- Rear post of a welded 304 frame, one on each side. Heights are from its foot.
- Foot: on a base tube 50 wide. Outside the post, 12 mm of that tube stays free for the side panel.
- Top: a rail of 50 high, 25 wide, 2 wall runs forward, its upper face at 1,184. Its rear end is cut at 45° and flush with the post's rear face.
- Inner face: a tray rail 50 deep and 25 high, centred at 641.5.
- Outer face: side panel, M5 screws at 105, 406 and 707, 35 mm from the rear face.
- Rear face, on its centre line: cover, M5 screws at 733 and 1,086 on the right post, at 733 only on the left.
- Load: 245 N of weight, and 211 N sideways at the tray rail, a quarter of the pull of an unbalanced rotor.
- 400 a year.

One piece should serve on both sides, because a left and a right post would differ only in their holes. The three side-panel holes therefore go through both wide walls, and the rear wall has both cover holes. On the left post the upper one stays unused.

The post is 304 tube, 50 x 25 x 2, with its wide faces to the sides. It matches the top rail, so the two meet in a closed 45° mitre: 1,184 mm long at the rear, 1,134 mm at the front. The foot is sawn square.

The side load bends it about its weaker axis. Taken as a cantilever without help from the panels, 211 N × 642 mm = 135 N m, and on 2,290 mm³ that is about 60 MPa.

A 2 mm wall is too thin to tap for M5. All eight holes are 7.1 mm for rivet nuts, countersunk to 9 mm so that panel and cover lie flat.

The part in build123d (millimetres):

```python
"""Rear upright."""

from build123d import *

TUBE_W, TUBE_H, TUBE_R = 50, 25, 3
TUBE_WALL = 2
FRAME_X, FRAME_Z = 212.5, 1284
DEPTH = 705
BASE_Z = 100
POST_Y0, POST_Y1 = 162, 632
RIVET_NUT_D = 7
RIVET_NUT_HOLE = 7.1
RIVET_NUT_HEAD = 9
WALL, THIN = 12, 6
SIDE_SCREW_YS, SIDE_SCREW_ZS = (197, 597), (205, 506, 807)
FLOOR_SCREW_X = 150
COVER_SCREWS_AT = ((1, 833), (-1, 833), (1, 1186))  # side, z
UP = (0, 0, 1)
DOWN = (0, 0, -1)
RIGHT = (1, 0, 0)
REAR = (0, 1, 0)
FRONT = (0, -1, 0)
UNDER = (Align.CENTER, Align.CENTER, Align.MAX)
SIDES = (-1, 1)
HERE = Location()


def seat(at, out=UP, across=None):
    """A place whose z points along out and whose x along across."""
    return Plane(origin=at, x_dir=across or (REAR if abs(tuple(out)[0]) == 1 else None if tuple(out)[0] else RIGHT), z_dir=out).location


def drill(seats, d, depth, place=HERE):
    """Holes from each seat down its axis, in the piece that stands at place."""
    with Locations(*[place.inverse() * s for s in seats]):
        Cylinder(d / 2, depth, align=UNDER, mode=Mode.SUBTRACT)


def block(w, h, z0, z1, at=(0, 0), r=0, mode=Mode.ADD):
    with BuildSketch(Plane((*at, z0))) as sketch:
        RectangleRounded(w, h, r) if r else Rectangle(w, h)
    extrude(sketch.sketch, amount=z1 - z0, mode=mode)


def frame_tube(length, mitres=(False, False), wide=TUBE_W):
    """Rectangular tube along z; its long side is -x."""
    block(wide, TUBE_H, 0, length, r=TUBE_R)
    block(wide - 2 * TUBE_WALL, TUBE_H - 2 * TUBE_WALL, 0, length, r=TUBE_R - TUBE_WALL, mode=Mode.SUBTRACT)
    for mitre, z, way in zip(mitres, (0, length), (1, -1)):
        if mitre:
            split(bisect_by=Plane((-wide / 2, 0, z), z_dir=(-1, 0, way)))


def rivet_holes(seats, place):
    """Through one wall of a tube, countersunk for flush rivet nuts."""
    with Locations(*[place.inverse() * s for s in seats]):
        Cone(RIVET_NUT_D / 2, RIVET_NUT_HEAD / 2, (RIVET_NUT_HEAD - RIVET_NUT_D) / 2, align=UNDER, mode=Mode.SUBTRACT)
    drill(seats, RIVET_NUT_HOLE, TUBE_WALL, place)


SIDE_X = FRAME_X + WALL
POST_X = FRAME_X - TUBE_H / 2
POST_YS = (POST_Y0 + TUBE_W / 2, POST_Y1 - TUBE_W / 2)
FLOOR_Z = BASE_Z + THIN
REAR_POSTS = [seat((s * POST_X, POST_YS[1], BASE_Z), UP, FRONT) for s in SIDES]
FLOOR_SCREWS = [Pos(s * FLOOR_SCREW_X, DEPTH - TUBE_W / 2, FLOOR_Z) for s in SIDES]
SIDE_SCREWS = [seat((s * SIDE_X, y, z), (s, 0, 0)) for s in SIDES for y in SIDE_SCREW_YS for z in SIDE_SCREW_ZS]
COVER_Y = POST_Y1 + THIN
COVER_SCREWS = [seat((s * POST_X, COVER_Y, z), REAR) for s, z in COVER_SCREWS_AT]
FLOOR_NUTS, SIDE_NUTS, COVER_NUTS = [[s * Pos(0, 0, -t) for s in screws] for screws, t in ((FLOOR_SCREWS, THIN), (SIDE_SCREWS, WALL), (COVER_SCREWS, THIN))]
BOTH_WALLS = (HERE, seat((0, 0, -TUBE_H), DOWN))  # so that an upright serves on either side
REAR_POST_HOLES = [nut * wall for nut in SIDE_NUTS[-3:] for wall in BOTH_WALLS] + COVER_NUTS[::2]

with BuildPart() as p:
    frame_tube(FRAME_Z - BASE_Z, (False, True))
    rivet_holes(REAR_POST_HOLES, REAR_POSTS[1])

result = p.part
```
